The lid of a servo's gearbox, which also carries the servo in a muddy car. Millimetres: x from the case's middle, z from its lowest point.
- Deck: top z 24, outline 40.6 x 19.8. Sealing cord within 1.1 of the edge; locating lip, 0.7 high, from 1.2 inward, cut away 2.2 either way of each screw's axis and 1.25 either way of each hole's.
- Deck holes 1.48, right through its 1.4, clear to 2 deep: (-4.2, -7.6), (5.15, 7.6).
- Four 2 mm screws, up to z 29.4: x ±17.5, y ±7.4.
- Tray: top z 27, opening 41.5 x 21, fixings 49 x 10, holes 4.1.
- Output, x -10.2: gear 16.9, top z 30.8; bearing 10 x 2.5 from z 34.15, 227 N; seal ring 6 x 1 above it; shaft 6; arm from z 39.2.
- Stop pin 2 on the gear, radius 5.8, up to z 33.7: stopped 95° either side of -x, 170 N.
- Bushes 4 x 1.5 from z 33.8 at x 0.6 and 9.6. Wheel 14.4 round the first, top z 33.7. Lower, up to z 27: wheels 15.3 round the first and 15 round the second.
- Stuck label, 9.5 x 17.
- 30,000 a year.

Bearing and mounting tabs belong in one piece, so that the 227 N goes straight to the tray. I mould it in glass-filled nylon, parted under the tabs, with everything inside drawn along the shaft.

The wall is 1.15 mm: its flat rim covers the sealing cord and leaves 0.05 mm to the deck's lip. The tabs are 2.3 mm thick, each with a 1.6 mm rib up to the end wall. The roof, about 1.2 mm thick but 0.8 mm at the plateau's low end, follows what lies below it, rising in a blister over the wheel and a plateau over the output. About 1.2 mm of wall is left round the bearing at the thinnest place, and its seat is 0.05 mm tight.

Two 1.5 mm pegs, 0.02 mm tight, dowel the lid to the deck. Each stop is a 3 mm block with a round seat, so the pin doesn't meet a sharp edge. The bushes press into 3.91 mm pockets with a lead-in. The label lies in a recess 0.1 mm deep.

The model, in build123d:

```python
"""Top case."""

import math
from collections import namedtuple
from functools import cache
from build123d import *

CASE_L, CASE_W = 41.0, 20.2  # at the lower seam
END_BOW, CORNER_R = 0.6, 1.6
DRAFT = 0.5  # degrees
SEAM_LOW = 3.0
SEAM_HIGH = 24.0
SEAM_BREAK = 0.12  # the edge above each seam is broken
SCREW_X, SCREW_Y = 17.5, 7.4
TAB_Z, TAB_T, TAB_L, TAB_W, TAB_BOW, TAB_R = 27.0, 2.3, 55.4, 19.2, 1.0, 1.3
MOUNT_X, MOUNT_Y, MOUNT_D = 49, 10, 4.1  # standard servo mounting pattern
RIB_T, RIB_H, RIB_TOE = 1.6, 3.2, 26.9
SHOULDER_Z, SHOULDER_R, SHOULDER_X = 34.5, 140, -1  # level as far as SHOULDER_X, then an arc falls to the label end
NOSE_LEAN, NOSE_BOW, NOSE_CORNER_R = 0.5, 2.3, 2.1  # the label end leans in above its tab
PLATEAU_R, PLATEAU_Z, PLATEAU_RISE = 9.3, 36.25, 2.7  # radius at the shoulder, height at the output axis, degrees
SPINE_W, SPINE_END, SPINE_BLEND = 7.4, 4.75, 9
BLISTER_R, BLISTER_Z = 8.7, 35.3  # over gear 3
BOSS_D, BOSS_Z, BOSS_DRAFT, BOSS_LIP_D, BOSS_LIP_Z = 12.4, 38.0, 11, 11.2, 38.5
PAD_X, PAD_Z, PAD_SLOPE = 4.4, 36.5, 1.5  # the label pad's back edge, its height there, degrees of fall
PAD_FOOT_Z, PAD_EDGE_R = 32.6, 0.15
Shield = namedtuple("Shield", "back back_y corner corner_y nose side_bow nose_bow corner_r")
PAD_TOP = Shield(PAD_X, 8.9, 15.5, 6.4, 16.4, 0.55, 0.1, 1.3)
PAD_FOOT = Shield(PAD_X - 0.6, 9.2, 17.0, 6.4, 18.0, 0.6, 0.1, 1.6)
LABEL = Shield(PAD_X + 0.3, 8.55, 13.2, 7.0, 14.2, 0.3, 0.25, 1.2)
LABEL_RECESS = 0.1
TOP_WALL = 1.15
ROOF_T = 1.2
INSIDE_R = 0.3
PEGS = [(-4.2, -7.6), (5.15, 7.6)]
PEG_D = 1.5
PEG_L = 2.0
PEG_RIB_T = 1.7
SCREW_HOLE = 2.2
SCREW_PILOT = 1.7
SCREW_BOSS_R = 2.0
PILOT_Z_LEAD_END, PILOT_Z_LABEL_END = 33.2, 31.2
OUTPUT_X = -10.2
TRAVEL = 95  # to each side of neutral, between the stops
Gear = namedtuple("Gear", "module teeth shift backlash")  # backlash: what comes off each tooth
TIP_CUT = 0.1
MOTOR_PINION, WHEEL_1 = Gear(0.3, 10, 0.45, 0.02), Gear(0.3, 50, -0.45, 0.06)
WHEEL_3 = Gear(0.4, 35, -0.45, 0.02)
PINION_3, OUTPUT_WHEEL = Gear(0.4, 13, 0.4, 0.02), Gear(0.4, 41, -0.4, 0.02)
CENTRE_X = OUTPUT_X + PINION_3.module * (PINION_3.teeth + OUTPUT_WHEEL.teeth) / 2
MOTOR_X = CENTRE_X + MOTOR_PINION.module * (MOTOR_PINION.teeth + WHEEL_1.teeth) / 2  # the second bush stands on the same axis
PINION_1_L = 3.0
PINION_3_L = 6.4
END_PLAY = 0.2  # in all, for the gears on each pin
INSERT_D = 4.0
INSERT_L = 1.5
INSERT_PRESS = 0.09
INSERT_BOSS_R = 3.0
DECK_INSERT_Z = SEAM_HIGH + 0.2 - INSERT_L
GEAR_1_Z = DECK_INSERT_Z + INSERT_L + END_PLAY / 4
GEAR_3_Z = GEAR_1_Z + PINION_1_L + END_PLAY / 4
GEAR_TOP = GEAR_3_Z + PINION_3_L
TOP_INSERT_Z = GEAR_TOP + END_PLAY / 2
OUTPUT_Z = 26.9
OUTPUT_FACE = 3.9
COLLAR_Z, OUTPUT_PLAY = 34.0, 0.15  # end play under the upper bearing
Bearing = namedtuple("Bearing", "bore outside width")
UPPER_BEARING = Bearing(6, 10, 2.5)
UPPER_BEARING_Z = COLLAR_Z + OUTPUT_PLAY
SEAT_PRESS = 0.05
GLAND_D = 7.6
GLAND_H = 1.2
SHAFT_HOLE = 6.3
STOP_PIN_D = 2
STOP_PIN_R = 5.8
STOP_T, STOP_SEAT, STOP_CORE = 3.0, 0.45, 1.0  # each stop takes 170 N at stall
UP, DOWN = (Align.CENTER, Align.CENTER, Align.MIN), (Align.CENTER, Align.CENTER, Align.MAX)
CORNERS = [(x * SCREW_X, y * SCREW_Y) for x in (-1, 1) for y in (-1, 1)]
TAB_TOP = TAB_Z + TAB_T


def slope(degrees):
    return math.tan(math.radians(degrees))


def level(z):
    return Plane.XY.offset(z)


TOP_INSET = (SEAM_HIGH - SEAM_LOW) * slope(DRAFT)  # the case narrows by its draft from seam to seam
LABEL_PLANE = Plane(origin=(PAD_X, 0, PAD_Z), x_dir=(1, 0, -slope(PAD_SLOPE)), z_dir=(slope(PAD_SLOPE), 0, 1))
PLATEAU_PLANE = Plane(origin=(OUTPUT_X, 0, PLATEAU_Z), x_dir=(1, 0, slope(PLATEAU_RISE)), z_dir=(-slope(PLATEAU_RISE), 0, 1))


def bowed(plane, back, front, half, back_bow, front_bow, radius):
    """Straight sides, and two ends that bow out."""
    with BuildSketch(plane) as outline:
        with BuildLine():
            ThreePointArc((front - front_bow, -half), (front, 0), (front - front_bow, half))
            Line((front - front_bow, half), (back + back_bow, half))
            ThreePointArc((back + back_bow, half), (back, 0), (back + back_bow, -half))
            Line((back + back_bow, -half), (front - front_bow, -half))
        make_face()
        fillet(outline.vertices(), radius)
    return outline.sketch


def plan(z, inset=0.0, lean=0.0):
    """The case's outline at height z; lean, from 0 to 1, draws the label end in."""
    half = CASE_W / 2 - inset
    narrowed = (half / (CASE_W / 2)) ** 2
    bow = END_BOW + lean * (NOSE_BOW - END_BOW)
    return bowed(level(z), inset - CASE_L / 2, CASE_L / 2 - inset - lean * NOSE_LEAN, half, END_BOW * narrowed, bow * narrowed, max(CORNER_R + lean * (NOSE_CORNER_R - CORNER_R) - inset, 0.35))


def peg_rib(z, x, y):
    """A rib from the nearer side wall to x, y."""
    with BuildSketch(level(z)) as rib:
        SlotCenterPoint((x, math.copysign(CASE_W / 2, y)), (x, y), PEG_RIB_T)
    return rib.sketch


def corner_blocks(z, x, y, radius):
    """Four blocks that fill the case's corners beyond x and y."""
    with BuildSketch(level(z)) as blocks:
        with GridLocations(2 * x + 10, 2 * y + 10, 2, 2):
            RectangleRounded(10, 10, radius)
    return blocks.sketch


def shield(plane, size, inset=0.0):
    """The outline of the label and its pad: a straight back, bowed sides and a nose."""
    back, corner, nose = (size.back + inset, size.back_y - inset), (size.corner - inset, size.corner_y - inset), (size.nose - inset, 0)
    with BuildSketch(plane) as outline:
        with BuildLine():
            SagittaArc(back, corner, size.side_bow)
            SagittaArc(corner, nose, size.nose_bow)
            mirror(about=Plane.XZ)
            Line(back, (back[0], -back[1]))
        make_face()
        fillet([v for v in outline.vertices() if abs(v.X - corner[0]) < 0.01], max(size.corner_r - inset, 0.5))
        fillet(outline.vertices().group_by(Axis.X)[0], 0.6)
    return outline.sketch


def over_shoulder(drop):
    """Side view of all that lies above the shoulder, lowered by drop."""
    z, reach = SHOULDER_Z - drop, CASE_L / 2 + 2
    end_z = z - SHOULDER_R + math.sqrt(SHOULDER_R**2 - (reach - SHOULDER_X) ** 2)
    with BuildSketch(Plane.XZ) as side:
        with BuildLine():
            TangentArc((SHOULDER_X, z), (reach, end_z), tangent=(1, 0))
            Polyline((reach, end_z), (reach, z + 5), (-reach, z + 5), (-reach, z), (SHOULDER_X, z))
        make_face()
    return side.sketch


def keyhole(z, inset=0.0):
    """The plateau round the output boss, with its spine."""
    with BuildSketch(level(z)) as outline:
        with Locations((OUTPUT_X, 0)):
            Circle(PLATEAU_R - inset)
            Rectangle(SPINE_END - OUTPUT_X - inset, SPINE_W - 2 * inset, align=(Align.MIN, Align.CENTER))
        fillet([v for v in outline.vertices() if OUTPUT_X < v.X < SPINE_END - 1 and abs(v.Y) > 1], SPINE_BLEND + inset)
    return outline.sketch


def tip_d(gear):
    """Outside diameter. The small pinions' tips are shortened, so that they keep a land."""
    return gear.module * (gear.teeth + 2 + 2 * gear.shift - (2 * TIP_CUT if gear.teeth < 17 else 0))


def discs(z, diameter, *centres):
    with BuildSketch(level(z)) as circles:
        with Locations(*centres):
            Circle(diameter / 2)
    return circles.sketch


def blocks(z, length, width, *centres, radius=0.0):
    with BuildSketch(level(z)) as rectangles:
        with Locations(*centres):
            RectangleRounded(length, width, radius) if radius else Rectangle(length, width)
    return rectangles.sketch


OUTPUT, CENTRE, MOTOR = (OUTPUT_X, 0), (CENTRE_X, 0), (MOTOR_X, 0)


def shoulder_rim(body):
    """The edges round the shoulder, without the line across it where its arc begins."""
    return [e for e in body.edges() if e.bounding_box().min.Z > TAB_TOP + 1 and abs(e.center().Y) + abs(e.center().X) > 5]


@cache
def top_skin():
    """The top case as one solid."""
    with BuildPart() as skin:
        # walls and shoulder; the mould parts under the tabs
        inset = TOP_INSET - (TAB_Z - SEAM_HIGH) * slope(DRAFT)
        loft([plan(TAB_Z, inset), plan(TAB_TOP, inset + 0.04), plan(SHOULDER_Z + 0.1, inset + 0.14, lean=1)], ruled=True)
        extrude(over_shoulder(0), CASE_W, both=True, mode=Mode.SUBTRACT)
        fillet(shoulder_rim(skin), 0.3)
        loft([plan(SEAM_HIGH, TOP_INSET + SEAM_BREAK), plan(SEAM_HIGH + SEAM_BREAK, TOP_INSET), plan(TAB_Z, inset)], ruled=True)
        # mounting tabs and their ribs
        with BuildPart():
            loft([bowed(level(z), i - TAB_L / 2, TAB_L / 2 - i, TAB_W / 2 - i, TAB_BOW, TAB_BOW, TAB_R) for z, i in ((TAB_Z, 0), (TAB_TOP, 0.04))], ruled=True)
            fillet(faces().sort_by(Axis.Z)[-1].edges(), 0.2)
        with BuildPart():
            heel = CASE_L / 2 - NOSE_LEAN
            extrude(blocks(TAB_TOP - 0.5, TAB_L, RIB_T, (0, 0)), RIB_H + 1, taper=1)
            with BuildSketch(Plane.XZ):
                Polygon((-RIB_TOE, TAB_TOP), (-RIB_TOE, TAB_Z), (RIB_TOE, TAB_Z), (RIB_TOE, TAB_TOP), (heel - 0.3, TAB_TOP + RIB_H), (0.3 - heel, TAB_TOP + RIB_H), align=None)
            extrude(amount=RIB_T, both=True, mode=Mode.INTERSECT)
        # blister over gear 3
        with BuildPart():
            extrude(discs(SHOULDER_Z - 1, 2 * BLISTER_R + 0.2, CENTRE), BLISTER_Z - SHOULDER_Z + 1, taper=5)
            fillet(faces().sort_by(Axis.Z)[-1].edges(), 0.3)
        # plateau and spine
        with BuildPart():
            loft([keyhole(SHOULDER_Z - 0.4), keyhole(SHOULDER_Z + 3, 0.4)], ruled=True)
            split(bisect_by=PLATEAU_PLANE, keep=Keep.BOTTOM)
            fillet(faces().sort_by(Axis.Z)[-1].edges(), 0.2)
        # label pad
        with BuildPart():
            loft([shield(level(PAD_FOOT_Z), PAD_FOOT), shield(level(PAD_Z + 0.1), PAD_TOP)], ruled=True)
            split(bisect_by=LABEL_PLANE, keep=Keep.BOTTOM)
            fillet(faces().sort_by(Axis.Z)[-1].edges(), PAD_EDGE_R)
        recess = LABEL_PLANE.offset(-LABEL_RECESS) * Pos(-PAD_X, 0)
        extrude(shield(Plane(recess), LABEL, -0.08), LABEL_RECESS + 0.1, mode=Mode.SUBTRACT)
        # output boss and its lip
        with BuildPart():
            with Locations((*OUTPUT, BOSS_Z)):
                Cone(BOSS_D / 2 + 3 * slope(BOSS_DRAFT), BOSS_D / 2, 3, align=DOWN)
                fillet(faces().sort_by(Axis.Z)[-1].edges(), 0.2)
                Cone(BOSS_LIP_D / 2, BOSS_LIP_D / 2 - 0.05, BOSS_LIP_Z - BOSS_Z, align=UP)
    return skin.part


def stop_blocks(z):
    """Two cored blocks, each with a round seat that the stop pin meets at an end of its travel."""
    with BuildSketch(level(z)) as pair:
        with Locations(Location(OUTPUT, 180 - TRAVEL)):
            with Locations((UPPER_BEARING.outside / 2 + 0.3, STOP_SEAT - STOP_PIN_D / 2)):
                Rectangle(6, STOP_T + STOP_SEAT, align=(Align.MIN, Align.MAX))
            with Locations((STOP_PIN_R, 0.05)):
                Circle(STOP_PIN_D / 2 + 0.05, mode=Mode.SUBTRACT)
            with Locations((STOP_PIN_R + STOP_PIN_D / 2, (STOP_SEAT - STOP_PIN_D - STOP_T) / 2)):
                Rectangle(6, STOP_CORE, align=(Align.MIN, Align.CENTER), mode=Mode.SUBTRACT)
        mirror(about=Plane.XZ)
    return pair.sketch


@cache
def top_room():
    """The room inside the top case."""
    inset, boss_z, stop_z = TOP_INSET + TOP_WALL, TOP_INSERT_Z + 0.15, OUTPUT_Z + OUTPUT_FACE + 0.4
    with BuildPart() as room:
        loft([plan(SEAM_HIGH, inset), plan(TAB_TOP, inset + 0.05), plan(SHOULDER_Z, inset + 0.12, lean=1)], ruled=True)
        extrude(over_shoulder(ROOF_T), CASE_W, both=True, mode=Mode.SUBTRACT)
        fillet(shoulder_rim(room), INSIDE_R)
        extrude(discs(TAB_TOP, tip_d(WHEEL_3) + 0.8, CENTRE), BLISTER_Z - TOP_WALL - TAB_TOP, taper=1)
        extrude(discs(TAB_TOP, 2 * (PLATEAU_R - ROOF_T), OUTPUT), PLATEAU_Z - ROOF_T - TAB_TOP, taper=2)
        loft([shield(level(TAB_TOP + 1), PAD_FOOT, ROOF_T), shield(level(PAD_Z - ROOF_T - 0.3), PAD_TOP, ROOF_T)], ruled=True)
        # screw bosses, cleared for the output gear; stops, the bearing's tube and the bosses of the two pins
        extrude(corner_blocks(SEAM_HIGH, SCREW_X - SCREW_BOSS_R, SCREW_Y - SCREW_BOSS_R, SCREW_BOSS_R), SHOULDER_Z - SEAM_HIGH, taper=-DRAFT, mode=Mode.SUBTRACT)
        extrude(discs(SEAM_HIGH, tip_d(OUTPUT_WHEEL) + 0.4, OUTPUT), stop_z - SEAM_HIGH)
        extrude(stop_blocks(stop_z), 5, mode=Mode.SUBTRACT)
        extrude(discs(UPPER_BEARING_Z, UPPER_BEARING.outside + 2 * ROOF_T, OUTPUT), 2, mode=Mode.SUBTRACT)
        extrude(discs(boss_z, 2 * INSERT_BOSS_R, CENTRE, MOTOR), 2, mode=Mode.SUBTRACT)
        # ribs that carry the pegs; the one beside a stop is webbed to it
        for x, y in PEGS:
            extrude(peg_rib(SEAM_HIGH, x, y), BLISTER_Z - SEAM_HIGH, taper=-DRAFT, mode=Mode.SUBTRACT)
        extrude(peg_rib(stop_z, PEGS[0][0] - PEG_RIB_T / 2, PEGS[0][1] + 0.2), BLISTER_Z - stop_z, taper=-DRAFT, mode=Mode.SUBTRACT)
        # pockets for the inserts, each with a lead-in
        pocket = (INSERT_D - INSERT_PRESS) / 2
        for x, _ in (CENTRE, MOTOR):
            with Locations((x, 0, boss_z)):
                Cylinder(pocket, TOP_INSERT_Z + INSERT_L - boss_z, align=UP)
                Cone(pocket + 0.2, pocket, 0.3, align=UP)
        # seat of the upper bearing, gland of the shaft ring, and the shaft's hole
        seat, gland_z = (UPPER_BEARING.outside - SEAT_PRESS) / 2, UPPER_BEARING_Z + UPPER_BEARING.width
        with Locations((*OUTPUT, UPPER_BEARING_Z)):
            Cone(seat + 0.2, seat, 0.3, align=UP)
            Cylinder(seat, UPPER_BEARING.width, align=UP)
        with Locations((*OUTPUT, gland_z)):
            Cone(GLAND_D / 2 + 0.2, GLAND_D / 2, 0.25, align=UP)
            Cylinder(GLAND_D / 2, GLAND_H, align=UP)
            Cylinder(SHAFT_HOLE / 2, BOSS_LIP_Z - gland_z, align=UP)
    return room.part


with BuildPart() as case:
    add(top_skin())
    add(top_room(), mode=Mode.SUBTRACT)
    with Locations((0, 0, TAB_TOP)):
        with GridLocations(MOUNT_X, MOUNT_Y, 2, 2):
            CounterSinkHole(MOUNT_D / 2, MOUNT_D / 2 + 0.25, TAB_T, counter_sink_angle=90)
    # pegs, and pilot holes for the case screws
    extrude(discs(SEAM_HIGH, PEG_D, *PEGS), -PEG_L)
    chamfer(case.edges().group_by(Axis.Z)[0], 0.3)
    for x, y in CORNERS:
        depth = (PILOT_Z_LEAD_END if x < 0 else PILOT_Z_LABEL_END) - SEAM_HIGH
        with Locations((x, y, SEAM_HIGH)):
            Cone(SCREW_PILOT / 2 + 0.02, SCREW_PILOT / 2 - 0.06, depth, align=UP, mode=Mode.SUBTRACT)
            Cone(SCREW_HOLE / 2, SCREW_PILOT / 2, 0.4, align=UP, mode=Mode.SUBTRACT)

result = case.part
```
